- Supports the front end of a thin plastic hood on a robot arm; 300 a year.
- Stands on a flat aluminium block with two M4 threads, 16 mm apart across the arm. Datum: the midpoint between them, on the block's top. The block ends 24 mm behind it.
- The hood is held by one M3 screw from above. Its hole meets the hood's inner face 27.6 behind the datum and 205.5 up; that face falls 8° to the rear.
- A moving carriage passes 15 mm ahead of the datum.
- Two more screws at the hood's other end take fore-and-aft loads.
- Load: a hand leaning with 100 N, straight down.
- The M4 screws are driven from above.

A tall, lightly loaded support between two flat faces is a job for bent sheet. One strip of S235, 3 thick and 30 wide, is laser-cut, bent twice, tapped and zinc-plated.

The strip forms a Z. Its foot points forward and its top to the rear, so the top does not cover the M4 screws and a driver reaches them straight from above. The foot ends 8 mm ahead of the screws, 7 short of the carriage.

The upper bend is 98°, which lays the top flat against the sloping hood. Its M3 hole is tapped in the sheet, since no one can hold a nut under a closed hood.

The hood screw stands 13 mm behind the upright web. A 100 N push thus bends the web with 1.3 N m, or 1300/(30 x 3²/6) = 29 MPa. Inner bend radii equal the sheet's thickness.

The part in build123d (millimetres):

```python
"""Hood stay. It carries the hood's front end. The brief's datum lies at (-337, 0, 83); front is -x and up is +z"""

import math
from build123d import *

def cos(angle):
    return math.cos(math.radians(angle))


def tan(angle):
    return math.tan(math.radians(angle))


def both_sides(xs, y):
    return [(x, side * y) for x in xs for side in (-1, 1)]


CLEARANCE = {3: 3.4, 4: 4.5, 5: 5.5, 6: 6.6, 8: 9}
SHELF = 62
COVER_WALL = 3
HOOD_TOP = 248
HOOD_SLOPE = 8
HOOD_FACE = Pos(0, 0, HOOD_TOP) * Rot(0, HOOD_SLOPE, 0)  # HOOD_STAY_X is measured along this face
HOOD_STAY_X = -312
BASE_T = 21
STAY_T, STAY_W, STAY_X, STAY_TOE, STAY_SCREWS = 3, 30, -321, -345, both_sides((-337,), 8)


def turned(profile):
    """A solid of revolution from its half section, as (radius, z)."""
    with BuildPart() as solid:
        with BuildSketch(Plane.XZ):
            with BuildLine():
                Polyline(*profile, close=True)
            make_face()
        revolve(axis=Axis.Z)
    return solid.part


def at(points, z):
    return Locations(*[(x, y, z) for x, y in points])


def hole(d, depth, above=0):
    add(turned([(0, above), (d / 2, above), (d / 2, -depth), (0, -depth)]), mode=Mode.SUBTRACT)


def on_hood(points, z=0):
    return [HOOD_FACE * Pos(x, y, z) for x, y in points]


def bent_strip(points, t):
    """The side view of sheet along a middle line, bent to an inner radius of its thickness."""
    with BuildSketch(Plane.XZ) as side:
        with BuildLine():
            FilletPolyline(*points, radius=1.5 * t)
            offset(amount=t / 2)
        make_face()
    return side.sketch


def under_hood(x, t):
    """The height of the middle of sheet that lies against the hood's inside."""
    return HOOD_TOP - x * tan(HOOD_SLOPE) - (COVER_WALL + t / 2) / cos(HOOD_SLOPE)


STAY_END = HOOD_STAY_X + 12
STAY_LINE = [(STAY_TOE - 10, SHELF + BASE_T + STAY_T / 2), (STAY_X - STAY_T / 2, SHELF + BASE_T + STAY_T / 2), *[(x, under_hood(x, STAY_T)) for x in (STAY_X - STAY_T / 2, STAY_END + 5)]]

with BuildPart() as stay:
    extrude(bent_strip(STAY_LINE, STAY_T), STAY_W / 2, both=True)
    split(bisect_by=Plane.YZ.offset(STAY_TOE))
    with Locations(*on_hood([(STAY_END, 0)])):
        Box(STAY_W, STAY_W, STAY_W, align=(Align.MIN, Align.CENTER, Align.CENTER), mode=Mode.SUBTRACT)
    with at(STAY_SCREWS, SHELF + BASE_T + STAY_T):
        hole(CLEARANCE[4], STAY_T)
    with Locations(*on_hood([(HOOD_STAY_X, 0)], -COVER_WALL)):
        hole(3, STAY_T + 0.1, above=0.1)

result = stay.part
```
